Leaves that lie beside a pool cleaner have to reach a suction port in its right flank. This part guides them there. Heights are from the floor, y is outward from the cleaner's vertical axis, x forward.
- Port: x = -12 to 16, height 25 to 43.
- Housing: top face at height 50, with a groove at y = 29 to 32.2, bottom at 47.4, open to the front and closed at x = -30.3. A notch 1.2 deep, out to y = 33.45, lies in its outer wall near the rear end, from x = -28 to -19.8.
- A fixed flange covers that top face from height 52.65. Between the two stands the housing's wall: its sides at y = 27.5, its front at x = 49.4 in the middle and 43.4 at the corners, leaning back as it rises. The left wing shares this gap, beyond y = 0.
- Two upright ribs at x = -36 and 29 offer support at about y = 37 to 38. A third, at x = -25, ends at the same y. They stand on a shelf of radius 60, whose top is no higher than 20.8.
- A disc turns below: 17 high out to radius 73, then falling from 15 to 10 at radius 130, and no higher than 10 out to radius 212.
- Keep within y = 230.
- It meets steps and walls, and the disc may lift it. The owner fits and removes it by hand.
- 50,000 a year, in sun and chlorine.

A channel, open below and at its tip, collects leaves along the flank and lets the port draw them inward. It reaches 205 mm from the axis, inside the disc's edge. Its lower edge comes down to 13 mm at the lowest, about 3 mm above the disc.

I mould it in TPU with a 2.4 mm wall, so that it gives when it meets a step. The root's end wall stays at both ends to bear on the ribs, with a window about 52 mm wide in front of the port.

A flat tongue, 2.4 mm thick, lies under the housing's flange with 0.15 mm to spare. The rail below it is 2.4 mm deep, so it cannot lift out of its groove. A 1.2 mm barb at the rail's rear end clicks into the notch. Its 45° back lets a firm pull free it, and the pointed end finds the groove.

From the tongue a half hoop runs round the front of the housing's wall. Its inner radius is 51.7 mm, because the wall's corner lies at √(43.4² + 27.5²) = 51.4 mm. That leaves 0.3 mm to spare; at 50.6 mm the hoop's lower edge would run 0.8 mm into the corner.

The model, in build123d:

```python
"""Right wing. It is drawn at +Y, the brief's outward y, and mirrored to -Y at the end."""

import functools
from math import radians, sin, tan
from build123d import *

RIB_T = 2.6
SEAM_Z = 50
FLANGE_R = 56
THROAT_R = 50
FOOT_RIBS = (-36, -25, 29)                  # the wing's root bears on the outer two; the middle one borders its window
RAIL_X, RAIL_Y, RAIL_DEEP = (-30, 41), (29.1, 32.1), 2.4        # under the wing's tongue; it runs in the housing's groove
RAIL_BARB, RAIL_BARB_L = 1.2, 10            # on the outer side of the rail's rear end; its back slopes at 45 degrees
WING_ROWS = [(34, -46, 43, 52.6, 62, 76, 9), (60, -51, 49, 52.4, 57, 72, 14), (100, -48, 47, 50.8, 53, 68, 20),
             (140, -43, 44, 49.2, 51, 62, 28), (180, -37, 43, 49, 49, 56, 34), (215, -36, 45, 53, 49, 54, 34)]
WING_LINE, WING_T, WING_ROOT, WING_TIP, WING_LIP, WING_LEAN = 25, 2.4, 36.6, 205, 2, 1.8
WING_EDGE = [(WING_ROOT, 21), (58, 21), (100, 16), (148, 13), (170, 23), (200, 27), (WING_TIP + 1, 60)]


def outline(points, radius=0):
    with BuildSketch() as sketch:
        Polygon(*points, align=None)
        if radius:
            fillet(sketch.vertices(), radius)
    face = sketch.sketch.face()
    return face if face.normal_at().Z > 0 else -face


def across(face, reach, taper=0, plane=Plane.XZ):
    """A profile drawn out to both sides of its plane, with draft."""
    with BuildPart() as solid:
        extrude(plane * face, amount=reach, both=True, taper=taper)
    return solid.part


def lofted(faces, ruled=True):
    with BuildPart() as solid:
        loft(faces, ruled=ruled)
    return solid.part


def mirror_of(shape):
    return shape.mirror(Plane.XZ)


@functools.cache
def wing_hull(inset):
    faces = []
    for y, rear, front, top, back, fore, r in WING_ROWS:
        base = 8 - inset / 2
        wall = lambda x, angle, way, z: (x + way * ((z - WING_LINE) / tan(radians(angle)) + inset / sin(radians(angle))), z)
        with BuildSketch(Plane.XZ.offset(-y)) as section:
            Polygon(wall(rear, back, 1, base), wall(front, fore, -1, base), wall(front, fore, -1, top - inset), wall(rear, back, 1, top - inset), align=None)
            fillet(section.vertices().group_by(Axis.Y)[-1], r - inset)
        faces.append(section.sketch.face())
    return lofted(faces, ruled=False)


def wing_side(inset=0, root=WING_ROOT):
    """The wing as seen from the front, which trims its lower edge and its tip."""
    edge = [(root + WING_LEAN, WING_EDGE[0][1] + inset)] + [(y - inset * (y > 190), z + inset) for y, z in WING_EDGE[1:]]
    with BuildSketch() as sketch:
        Polygon(*edge, (root - 0.3, edge[-1][1]), align=None)
        fillet([v for v in sketch.vertices() if v.X > root + 5 and v.Y < 50], 12 - inset)
    return across(sketch.sketch.face(), 90, plane=Plane.YZ)


def wing_clip():
    """The tongue and half hoop that lie between the housing's top face and the flange."""
    with BuildSketch() as plan:
        Circle(FLANGE_R + 0.8)
        with BuildSketch(mode=Mode.SUBTRACT):
            Circle(THROAT_R + 1.7)          # clears the corners of the housing's wall
            Rectangle(200, 2 * RAIL_Y[0], mode=Mode.INTERSECT)
        add(outline([(RAIL_X[0], 0.3), (70, 0.3), (70, WING_ROOT + 1.5), (RAIL_X[0], WING_ROOT + 1.5)]), mode=Mode.INTERSECT)
    return Pos(0, 0, SEAM_Z + 0.1) * plan.sketch.face()


@functools.cache
def make_wing():
    """The wing on the +Y side: a channel, open below and at the tip, that leads leaves to the side port."""
    x0, x1 = FOOT_RIBS[1] - RIB_T / 2 + 0.15, FOOT_RIBS[2] - RIB_T
    with BuildPart() as wing:
        add(wing_hull(-WING_LIP))
        add(wing_side(4, 20), mode=Mode.SUBTRACT)
        add(wing_hull(0))
        add(wing_side(), mode=Mode.INTERSECT)
        # The root's end wall stays, but for a window at the port
        with BuildPart(mode=Mode.SUBTRACT):
            add(wing_hull(WING_T))
            for ends in ((-80, x0), (x1, 80)):
                add(across(outline([(30, 0), (WING_ROOT + WING_T + 0.8, 0), (WING_ROOT + WING_T + 1.6, 60), (30, 60)]), (ends[1] - ends[0]) / 2, plane=Plane.YZ.offset(sum(ends) / 2)), mode=Mode.SUBTRACT)
        extrude(wing_clip(), amount=WING_T, dir=(0, 0, 1))
        # The rail is trapped in the housing's groove by the flange above; its rear end is pointed to find the way in
        # That end is relieved behind its barb, which clicks into the groove's notch; a firm pull at the root frees it
        (rear, front), (y0, y1) = RAIL_X, RAIL_Y
        catch, crest, relief = rear + RAIL_BARB_L, y1 + RAIL_BARB, y0 + RAIL_BARB
        rail = outline([(rear, relief), (catch, relief), (catch + RAIL_BARB_L, y0), (front, y0), (front, y1),
                        (catch, y1), (catch - RAIL_BARB, crest), (catch - 3, crest), (rear, y1 - 0.5)])
        extrude(Pos(0, 0, SEAM_Z + 0.1) * rail, amount=-RAIL_DEEP - 0.1, taper=1)
    return wing.part


with BuildPart() as wing:
    add(mirror_of(make_wing()))

result = wing.part
```
